This is the base of a palm-sized indoor quadcopter. It carries the motors and the cell, and the craft stands on it. Datum: floor, under the centre; front is -y.

- Four motors at (±36, ±36), cans 7 x 20 mm, front faces up at z = 21.2. They run warm. Two 0.8 mm leads leave each rear face and must come up towards the centre.
- A guard sits on z = 16.2 at (±11, ±11), on 90° cones 4.4 mm across and 0.6 high. Its 2 mm screws come from below, heads 3.8 x 1.66 mm.
- Cell: 24 x 46 x 6 mm, underside at z = 4, nose tip at y = -27.5. The first 8 mm are only 4.3 thick, at mid-height. It slides in from the front, without tools, under a foam pad squeezed to 2.2 mm.
- Landing: 40 N down at the centre; the cell must not be crushed.
- Lightest possible; 20 a year from a desktop print workshop.

The 40 N landing puts 10 N on each motor position, so the arms must be strong in bending. I print the frame in ABS, which is light and bears a warm motor, with its top on the bed so that the arms lie along the layers. They are 9 x 4 mm. At the guard screws this gives about 28 MPa, against some 35 MPa for the print. Further out they are hollowed from below to save weight.

Each motor stands in a hollow 13 mm socket that reaches the floor. A reamed 7.03 mm seat guides the can, a slit ring of 6.8 mm grips it, and a ledge 1.2 mm up leaves room for the leads. The slit lets them out towards the centre.

The cell's cage has 1 mm walls ending in skids 2 mm off the floor, which take harder landings. A 0.6 mm lip holds the cell's shoulder, and the thinner nose passes over it. Two slots across the cage floor let a screwdriver reach the guard screws.

CAD program (CadQuery, mm):

```python
"""Frame. Four arms with slit motor sockets, and the cell's cage under their crossing."""

import math
import cadquery as cq

PITCH = 72
CORNERS = [(-1, -1), (1, -1), (1, 1), (-1, 1)]
SITES = [(sx * PITCH / 2, sy * PITCH / 2) for sx, sy in CORNERS]
ARM_L = PITCH / math.sqrt(2)
ARM_ANGLES = (45, 135, 225, 315)
CLEAR_D = 2.4
LEAD_IN = 0.3
SOCKET_D, SOCKET_H = 13, 16.2
SEAT_D = 7.03  # guides a 7 mm coreless motor without gripping it, reamed
GRIP_D, GRIP_Z, GRIP_H = 6.8, 3, 1.4  # a slit ring grips the can, also where the drill cuts 0.1 large
SHELL_T, DECK_T, CHAMBER_Z, GROOVE_H = 1, 1.8, 5.6, 5  # the socket is hollow from the ring's funnel up to its deck, and round the ring
LEDGE_H, LEDGE_W = 1.2, 0.4  # it stops the motor and keeps its leads off the floor
ARM_W, ARM_T = 9, 4
ARM_BLEND_R, CROTCH_R = 20, 3
SLIT_W, SLIT_L = 2, 16
CHANNEL_W, CHANNEL_DEPTH, CHANNEL_FROM, CHANNEL_TO = 6, 2.8, 26, 43  # under each arm
COUNTERBORE_D, COUNTERBORE_H = 4.4, 1.8  # keeps the screw heads off the cell
ARM_Z = SOCKET_H - ARM_T
BAY_W, BAY_H, BAY_PLAY = 25, 8.2, 0.3
CAGE_WALL, CAGE_FLOOR, CAGE_COVE, SKID_Z = 1, 1, 0.8, 2
CATCH_H, CATCH_L = 0.6, 1.8
BACKSTOP_W, BACKSTOP_T = 5, 1.2
FLOOR_Z = ARM_Z - BAY_H
FOOT_AT = 11
SPIGOT_D = 4.4
FEET = [(sx * FOOT_AT, sy * FOOT_AT) for sx, sy in CORNERS]
CELL_NOSE_Y = -27.5
CELL_L = 46
NOSE_L = 8


def cage():
    """The cell slides in from the front over the lip, and its pad presses it down behind that. In a hard landing the skids, not the cell, meet the ground."""
    side, under = BAY_W / 2, FLOOR_Z - CAGE_FLOOR
    shoulder, tail = CELL_NOSE_Y + NOSE_L - BAY_PLAY, CELL_NOSE_Y + CELL_L + BAY_PLAY
    front, back = shoulder - CATCH_L, tail + BACKSTOP_T
    near, far = (side + CAGE_WALL / 2 + way * (ARM_W / math.sqrt(2) - CAGE_WALL) for way in (-1, 1))  # where a wall hangs from an arm
    wall = (
        cq.Workplane("YZ")
        .workplane(offset=side)
        .polyline([(front, SKID_Z), (back, SKID_Z), (back, ARM_Z - (back - far)), (far, ARM_Z), (near, ARM_Z), (0, ARM_Z - near),
                   (-near, ARM_Z), (-far, ARM_Z), (front, ARM_Z + front + far)])
        .close()
        .extrude(CAGE_WALL)
    )
    pillars = (  # pillars, which lead the wall round the foot screws
        cq.Workplane("XY")
        .workplane(offset=SKID_Z)
        .pushPoints([(FOOT_AT, -FOOT_AT), (FOOT_AT, FOOT_AT)])
        .circle(COUNTERBORE_D / 2 + CAGE_WALL)
        .extrude(ARM_Z - SKID_Z)
        .cut(cq.Workplane("XY").rect(BAY_W, CELL_L).extrude(SOCKET_H))
    )
    backstop = (
        cq.Workplane("XZ")
        .workplane(offset=-back)
        .polyline([(side - BACKSTOP_W, FLOOR_Z), (side, FLOOR_Z), (side, FLOOR_Z + BACKSTOP_W)])
        .close()
        .extrude(BACKSTOP_T)
    )
    cove = (  # a cove, on which the floor's bridge begins
        cq.Workplane("XZ")
        .workplane(offset=-back)
        .polyline([(side - CAGE_COVE, FLOOR_Z), (side, FLOOR_Z), (side, FLOOR_Z + CAGE_COVE)])
        .close()
        .extrude(back - front)
    )
    floor = (
        cq.Workplane("YZ")
        .polyline([(front, under), (back, under), (back, FLOOR_Z), (shoulder, FLOOR_Z), (shoulder, FLOOR_Z + CATCH_H),
                   (shoulder - CATCH_L / 2, FLOOR_Z + CATCH_H), (front, FLOOR_Z)])
        .close()
        .extrude(side, both=True)
        .cut(
            cq.Workplane("YZ")
            .pushPoints([(-FOOT_AT, 0), (FOOT_AT, 0)])
            .rect(COUNTERBORE_D, 2 * ARM_Z)
            .extrude(BAY_W, both=True)
        )
    )
    half = wall.union(pillars).union(backstop).union(cove)
    return half.mirror("YZ", union=True).union(floor)


def socket_room():
    """The motor's seat, the chamber above its gripping ring and the groove round that ring."""
    seat, grip, shell, ledge = SEAT_D / 2, GRIP_D / 2, SOCKET_D / 2 - SHELL_T, SEAT_D / 2 - LEDGE_W
    deck, ring_top, sleeve_r = SOCKET_H - DECK_T, GRIP_Z + GRIP_H, shell - SHELL_T
    groove = (
        cq.Workplane("XZ")
        .polyline([(sleeve_r, 0), (shell, 0), (shell, GROOVE_H), (sleeve_r, GROOVE_H)])
        .close()
        .revolve(360, (0, 0, 0), (0, 1, 0))
        .cut(cq.Workplane("XY").box(SOCKET_D, SLIT_W + 2 * SHELL_T, SOCKET_H, centered=(True, True, False)))
    )
    bore = (
        cq.Workplane("XZ")
        .polyline([(0, 0), (ledge - LEDGE_H / 2, 0), (ledge, LEDGE_H), (seat, LEDGE_H), (seat, GRIP_Z), (grip, GRIP_Z), (grip, ring_top),
                   (seat, ring_top + LEAD_IN), (seat, CHAMBER_Z), (shell, CHAMBER_Z + shell - seat), (shell, deck), (seat, deck),
                   (seat, SOCKET_H - LEAD_IN), (seat + LEAD_IN, SOCKET_H), (0, SOCKET_H)])
        .close()
        .revolve(360, (0, 0, 0), (0, 1, 0))
    )
    return groove.union(bore)


def arm():
    """One arm along +x, blended into the round of its socket."""
    socket_r, half_w = SOCKET_D / 2, ARM_W / 2
    reach = math.sqrt((socket_r + ARM_BLEND_R) ** 2 - (half_w + ARM_BLEND_R) ** 2)
    share = socket_r / (socket_r + ARM_BLEND_R)
    blend_x = ARM_L - reach
    touch_x, touch_y = ARM_L - share * reach, share * (half_w + ARM_BLEND_R)
    return (
        cq.Workplane("XY")
        .workplane(offset=ARM_Z)
        .moveTo(0, -half_w)
        .lineTo(blend_x, -half_w)
        .tangentArcPoint((touch_x, -touch_y), relative=False)
        .threePointArc((ARM_L + socket_r, 0), (touch_x, touch_y))
        .tangentArcPoint((blend_x, half_w), relative=False)
        .lineTo(0, half_w)
        .close()
        .extrude(ARM_T)
    )


bay, room = cage(), socket_room()

one_arm = arm()
frame = one_arm.rotate((0, 0, 0), (0, 0, 1), ARM_ANGLES[0])
for angle in ARM_ANGLES[1:]:
    frame = frame.union(one_arm.rotate((0, 0, 0), (0, 0, 1), angle))
frame = (
    frame.edges("|Z")
    .filter(lambda e: math.hypot(e.Center().x, e.Center().y) < ARM_W)
    .fillet(CROTCH_R)
)
frame = frame.union(cq.Workplane("XY").pushPoints(SITES).circle(SOCKET_D / 2).extrude(ARM_Z))
frame = frame.edges("<Z").chamfer(LEAD_IN)
frame = frame.union(bay)

channel = (
    cq.Workplane("XY", origin=((CHANNEL_FROM + CHANNEL_TO) / 2, 0, ARM_Z))
    .rect(CHANNEL_TO - CHANNEL_FROM, CHANNEL_W)
    .extrude(CHANNEL_DEPTH)
    .edges("|Z")
    .fillet(2)
)
slit = cq.Workplane("XY", origin=(ARM_L - SLIT_L / 2, 0, 0)).slot2D(SLIT_L, SLIT_W).extrude(SOCKET_H)
for tool in (channel, room.translate((ARM_L, 0, 0)), slit):
    for angle in ARM_ANGLES:
        frame = frame.cut(tool.rotate((0, 0, 0), (0, 0, 1), angle))

frame = (
    frame.copyWorkplane(cq.Workplane("XY", origin=(0, 0, SOCKET_H)))
    .pushPoints(FEET)
    .cskHole(CLEAR_D, SPIGOT_D + 0.3, 90, depth=ARM_T)
)
frame = frame.cut(cq.Workplane("XY").pushPoints(FEET).circle(COUNTERBORE_D / 2).extrude(ARM_Z + COUNTERBORE_H))

result = frame
```
